This is the left half of the shell of a child's pump-action marshmallow blaster; the right half meets it on the plane z = 0. From the nose face, x runs back along the pump's axis and y up. The shell holds:

- a breech with an 18 mm neck (x 7 to 13.5), a chute from there back, 23.4 mm wide and reaching from y = -9.7 to 55.2, with a cam box at its foot that stands out to z = 13.2 in this half, and a plate, welded to the chute, whose front is at x = 37.3; the nose needs a 35 mm round opening
- a 40 mm pump tube from the plate to a guide cap that ends at x = 317.3
- a sliding 26 mm rod and, round it, a 37 mm soft ring from x = 332 to 344
- an 18 mm magazine tube, its axis at y = 42 at the nose and rising 5 degrees rearward; it pulls out at the back
- at 339 mm along that axis, a cap with two lugs (21.6 mm across, 6 wide, 3 thick) that turns 66 degrees to lock, and 37.7 mm below the axis a 12 x 1.6 mm strap.

A child's hand holds the shell below the pump. Pulls bring 110 N on the guide cap, shots a 1.5 J blow on the ring. We make 50,000 a year.

Everything it holds lies on the seam, so a two-plate mould drawn sideways forms all the openings without slides. I use ABS, 2 mm thick, with 1 degree of draft.

The thrusts decide the ribs. One bears on the breech plate's rim, 0.4 mm in front of it at the seam, and a bulkhead stands 0.6 mm behind the guide cap there. The ribs' draft takes 0.21 mm off each gap where the rims lie deepest in the shell, at z = 20, so 0.58 mm of total play is left for the tube's length tolerance; a tube longer than that would hold the halves apart. A second bulkhead backs the soft ring at x = 332, and five webs tie the two together.

The grip is 39.5 mm wide and 11 mm deep in this half, raked 5 degrees. A lip, 0.9 mm wide and 1.2 high, locates the other half. Eight 6 mm bosses with 2.3 mm pilots take 2.9 mm screws from that side, so no heads show here.

The rear post has an 18.4 mm hole for the magazine, slots for the lugs, and ribs behind its wall that stop them at both ends of their turn.

CAD program (CadQuery, mm):

```python
"""Body left."""

from math import radians, sin, sqrt, tan
import cadquery as cq

WALL = 2
DRAFT = 1
CORE_DRAFT = 0.6
PLAY = 0.2
RIB, LIP, LIP_H = 1.1, 0.9, 1.2  # ribs at their tips, and the stepped seam
PILOT_D = 2.3
BOSS_D = 6
BODY_L, BODY_R, SPINE_HALF, GRIP_HALF = 342, 23, 14, 11
SPINE_BLEND, GRIP_BLEND, EDGE_R, REAR_EDGE_R, CORNER_R, KNEE_R = 22, 7, 3, 1.2, 4, 60
NOSE_L, RECESS_D = 49, 35
WINDOW_Y, WINDOW_R, REAR_BAND_X = 14, 7, 310
GRIP_X, GRIP_W, GRIP_TOE, GRIP_HEEL, RAKE = 157, 39.5, 109, 120.5, 5
MAG_Y, MAG_SLOPE = 42, 5  # the magazine falls toward the nose
SPINE_DROP, POST_FRONT, POST_REAR = 11.5, 309, 339  # under and along the magazine's axis
WEBS = (-17.6, -9, 0, 9, 17.6)  # they take the end stops' blows, in the rear band
BAND_SCREW = (325, WEBS[0])  # shuts the rear band, between its two bulkheads
BODY_SCREWS = [(8, 44), (26, -15.5), (100, 29), (215, 36), (323, 46), (178, -38), (184, -100), BAND_SCREW]
SPINE_RIBS, GRIP_RIBS = (70, 130, 177, 250, 290), (-54, -74)
HUB_X = BODY_L + 2  # the bumper, the soft ring, stands this far out of the body; the pump handle's hub, which lands on it, can still pinch a finger that is off the grips
BARREL_D = 18
CHUTE_X, CHUTE_L, CHUTE_W = 15.5, 21, 20.2  # longer and wider than a marshmallow's diagonal
CHUTE_FOOT, CHUTE_TOP, CHUTE_WALL = 2, 43.5, 1.6
PLATE_T = 2
STEP = 0.8
CHUTE_FRONT, CHUTE_BACK = CHUTE_X - WALL, CHUTE_X + CHUTE_L
PLATE_X = CHUTE_BACK + STEP
CAM_Y = 8
CAM_PIN = 3
CAM_GROOVE = 1.5
CYLINDER_D = 40
CYLINDER_L = 276
ROD_D = 26
BUMPER_L = 12
BUMPER_SEAT = 36.4
CYLINDER_X = PLATE_X + PLATE_T
GUIDE_X = CYLINDER_X + CYLINDER_L
BUMPER_X = HUB_X - BUMPER_L
MAG_D = 18
MAG_START = 39.4
LUG_D = 21.6
LUG_W = 6
LUG_T = 3
LUG_STOP = 9.4
STRAP_W, STRAP_T, LOOP_R, LOOP_AT = 12, 1.6, 13, (15.5, -25.5)  # the loop's centre, from the cap's seat
MAGAZINE = cq.Location((0, MAG_Y, 0), (0, 0, MAG_SLOPE))
POST = MAGAZINE * cq.Location((POST_REAR, 0, 0))
STRAP_END_Y = LOOP_AT[1] - LOOP_R + STRAP_T / 2
SPARE = 5  # overlength that a later cut trims off


def on_magazine(along, above):
    return (MAGAZINE * cq.Location((along, above, 0))).toTuple()[0][:2]


def across(x, frame=cq.Location()):
    """A workplane square to an axis at x."""
    return cq.Workplane(cq.Plane(frame * cq.Plane.named("YZ", (x, 0, 0)).location))


def near(vertices, *points):
    return [min(vertices, key=lambda v: (v.Center() - cq.Vector(*p)).Length) for p in points]


def turned(*outline, frame=cq.Location()):
    """Revolves an outline about the x axis; its corners are (x, diameter)."""
    points = [(x, d / 2) for x, d in outline]
    return cq.Workplane(cq.Plane(frame)).polyline(points).close().revolve(360, (0, 0, 0), (1, 0, 0))


def taper(length, angle=CORE_DRAFT):
    """What a diameter gains by its draft."""
    return 2 * length * tan(radians(angle))


def grip_outline(x, width, toe, heel):
    """A raked grip's corners, from the front of its root round to the back."""
    lean = tan(radians(RAKE))
    return [(x, -BODY_R), (x + (toe - BODY_R) * lean, -toe), (x + width + (heel - BODY_R) * lean, -heel), (x + width, -BODY_R)]


def crest(part):
    """The edges where the drafted side walls meet the skin."""
    walls = [f for f in part.faces().vals() if abs(f.normalAt().z - sin(radians(DRAFT))) < 1e-4]
    edges = [e for f in walls for e in f.Edges()]
    return [e for e in edges if sum(e.isSame(other) for other in edges) == 1 and e.positionAt(0.5).z > 0.1]


def band_section(plane, reach, half, blend, inset):
    """The round band about the cylinder, blended into a slab that reaches up or down from it."""
    radius, half, blend = BODY_R - inset, half - inset, blend + inset
    way = 1 if reach > 0 else -1
    foot = way * sqrt((radius + blend) ** 2 - (half + blend) ** 2)  # the blend ends here on the slab
    share = radius / (radius + blend)
    x, y = foot * share, (half + blend) * share  # and here on the band
    return (
        plane.moveTo(reach, -half)
        .lineTo(foot, -half)
        .tangentArcPoint((x, -y), relative=False)
        .threePointArc((-way * radius, 0), (x, y))
        .tangentArcPoint((foot, half), relative=False)
        .lineTo(reach, half)
        .close()
    )


def body_form(inset):
    """One side of the body as a solid, smaller by inset all round."""
    toe_heel = grip_outline(GRIP_X, GRIP_W, GRIP_TOE, GRIP_HEEL)
    windows = [(x, WINDOW_Y) for x in (NOSE_L, GRIP_X, GRIP_X + GRIP_W, REAR_BAND_X)]
    notch = [on_magazine(POST_FRONT, -SPINE_DROP), on_magazine(NOSE_L, -SPINE_DROP)]
    knee = on_magazine(POST_REAR, -2 * BODY_R)
    low, high = -1.5 * BODY_R, 1.5 * SPINE_HALF

    # bands and spine
    spine = band_section(across(-SPARE), MAG_Y - SPARE, SPINE_HALF, SPINE_BLEND, inset).extrude(BODY_L + 2 * SPARE)
    # grip
    grip = band_section(across(GRIP_X - GRIP_W), -GRIP_HEEL - SPARE, GRIP_HALF, GRIP_BLEND, inset).extrude(3 * GRIP_W)
    # round top, along the magazine
    half = SPINE_HALF - inset
    top = (
        across(-SPARE, MAGAZINE)
        .moveTo(-MAG_Y, -half)
        .lineTo(0, -half)
        .threePointArc((half, 0), (0, half))
        .lineTo(-MAG_Y, half)
        .close()
        .extrude(BODY_L + 2 * SPARE)
    )
    # side view, with the two windows and the magazine's notch
    corners = [(0, low), (NOSE_L, low), *windows[:2], *toe_heel, *windows[2:], (REAR_BAND_X, low), (knee[0], low), knee,
               on_magazine(POST_REAR, high), on_magazine(POST_FRONT, high), *notch, on_magazine(NOSE_L, high), (0, MAG_Y + high)]
    outline = cq.Wire.makePolygon([cq.Vector(*p) for p in corners], close=True)
    for radius, points in (
        (WINDOW_R, windows),
        (CORNER_R, [*notch, *toe_heel[1:3]]),
        (KNEE_R, [toe_heel[0], toe_heel[3], knee]),
    ):
        outline = outline.fillet2D(radius, near(outline.Vertices(), *points))
    if inset:
        outline = outline.offset2D(-inset, "intersection")[0]
    side = cq.Workplane().add(outline).toPending().extrude(BODY_R + 1, taper=DRAFT)

    form = spine.union(grip).union(top).intersect(side)
    rear = lambda e: e.positionAt(0.5).x > (REAR_BAND_X + BODY_L) / 2
    form = form.newObject([e for e in crest(form) if not rear(e)]).fillet(EDGE_R - inset)
    if inset < REAR_EDGE_R:
        form = form.newObject([e for e in crest(form) if rear(e)]).fillet(REAR_EDGE_R - inset)
    return form


def breech_seat(grow):
    """The chute's outside at the weld, with a box at its foot for the cam."""
    half = CHUTE_W / 2 + CHUTE_WALL
    side, bottom, top = half + CAM_GROOVE, CHUTE_FOOT - half, CAM_Y + CAM_PIN
    corner = (bottom + taper(side / 2, DRAFT), side)
    chute = (
        across(PLATE_X)
        .center((CHUTE_FOOT + CHUTE_TOP) / 2, 0)
        .slot2D(CHUTE_TOP - CHUTE_FOOT + 2 * (half + grow), 2 * (half + grow))
        .extrude(-WALL)
    )
    cam_box = (
        across(PLATE_X)
        .polyline([(bottom, 0), (top + side, 0), (top, side), corner])
        .close()
        .offset2D(grow, "intersection")
        .extrude(-WALL)
        .edges("|X").edges(">Z").edges("<Y")
        .fillet(WALL + grow)
    )
    return chute.union(cam_box)


def body_openings():
    """The seats and passages that the two body halves close round."""
    throat, cylinder, rod, magazine = BARREL_D + 2 * PLAY, CYLINDER_D + 2 * PLAY, ROD_D + 4 * PLAY, MAG_D + 2 * PLAY
    openings = turned((-2, 0), (-2, RECESS_D), (2 * WALL, RECESS_D), (2 * WALL, throat), (CYLINDER_X, throat), (CYLINDER_X, cylinder),
                      (GUIDE_X, cylinder), (GUIDE_X, rod), (BUMPER_X, rod), (BUMPER_X, BUMPER_SEAT), (HUB_X, BUMPER_SEAT), (HUB_X, 0))
    openings = openings.union(breech_seat(PLAY))
    # with the cap off, the magazine pulls out through the post for washing
    openings = openings.union(
        turned((MAG_START, 0), (MAG_START, magazine), (POST_REAR + 2, magazine), (POST_REAR + 2, 0), frame=MAGAZINE)
    )
    for y, width, height in (STRAP_END_Y, STRAP_T + 2 * PLAY, STRAP_W + 2 * PLAY), (0, LUG_D + 4 * PLAY, LUG_W + 4 * PLAY):  # for the tether, and the cap's lugs
        openings = openings.union(
            cq.Workplane(cq.Plane(POST))
            .center(-LUG_T, y)
            .rect(5 * WALL, width)
            .extrude(height / 2, both=True, taper=DRAFT)
        )
    return openings


def drafted_ribs(length, width, points, frame=cq.Location()):
    """Ribs centred on the points, thicker toward the skin."""
    gain = taper(BODY_R)
    rib = (
        cq.Workplane()
        .rect(length, width)
        .workplane(offset=BODY_R)
        .rect(length + gain, width + gain)
        .loft(ruled=True)
        .val()
    )
    return cq.Workplane(cq.Plane(frame)).pushPoints(points).eachpoint(lambda loc: rib.moved(loc), True)


def body_ribs():
    bulkheads = GUIDE_X + WALL + 3 * PLAY + RIB / 2, BUMPER_X - RIB / 2
    lug_stop = WALL + PLAY + LUG_T
    return (
        cq.Workplane()
        # steadies the outlet
        .union(drafted_ribs(RIB, 3 * MAG_Y, [(CHUTE_FRONT - WALL - RIB / 2, 0)]))
        # takes the thrust at the rim of the breech's plate
        .union(drafted_ribs(RIB, CYLINDER_D, [(PLATE_X - 2 * PLAY - RIB / 2, WINDOW_Y - CYLINDER_D / 2)]))
        # one backs the guide cap, the other the bumper
        .union(drafted_ribs(RIB, 2 * BODY_R, [(x, 0) for x in bulkheads]))
        .union(drafted_ribs(bulkheads[1] - bulkheads[0], RIB, [(sum(bulkheads) / 2, y) for y in WEBS]))
        # ties its boss to the wall
        .union(drafted_ribs(BOSS_D - WALL, BOSS_D, [(BAND_SCREW[0], BAND_SCREW[1] - BOSS_D / 2)]))
        # the lugs stop here when locked, and beside their slots when open
        .union(drafted_ribs(lug_stop, RIB, [(-lug_stop / 2, y) for y in (0, LUG_STOP)], POST))
        .union(drafted_ribs(RIB, 1.5 * MAG_Y, [(x, WINDOW_Y + 0.75 * MAG_Y) for x in SPINE_RIBS]))
        .union(drafted_ribs(1.5 * GRIP_W, RIB, [(GRIP_X + GRIP_W / 2, y) for y in GRIP_RIBS]))
    )


def screw_cones(diameter, gain):
    """A cone at each of the body's screws, from the seam up."""
    cone = cq.Solid.makeCone(diameter / 2, (diameter + gain) / 2, BODY_R)
    return cq.Workplane().pushPoints(BODY_SCREWS).eachpoint(lambda loc: cone.moved(loc), True)


def seam_plate(form):
    """The form's outline at the seam, as deep as the lip."""
    seam = form.faces("<Z").val()
    return cq.Workplane(obj=cq.Solid.extrudeLinear(seam, cq.Vector(0, 0, -LIP_H)))


bosses = screw_cones(BOSS_D, taper(BODY_R))
inside = body_ribs().union(bosses).cut(screw_cones(PILOT_D, -taper(BODY_R)))
core = body_form(WALL)
lip = seam_plate(body_form(WALL - LIP)).cut(seam_plate(core))

result = (
    body_form(0)
    .cut(core.cut(inside))
    .union(lip)
    .cut(body_openings().cut(bosses))
)
```
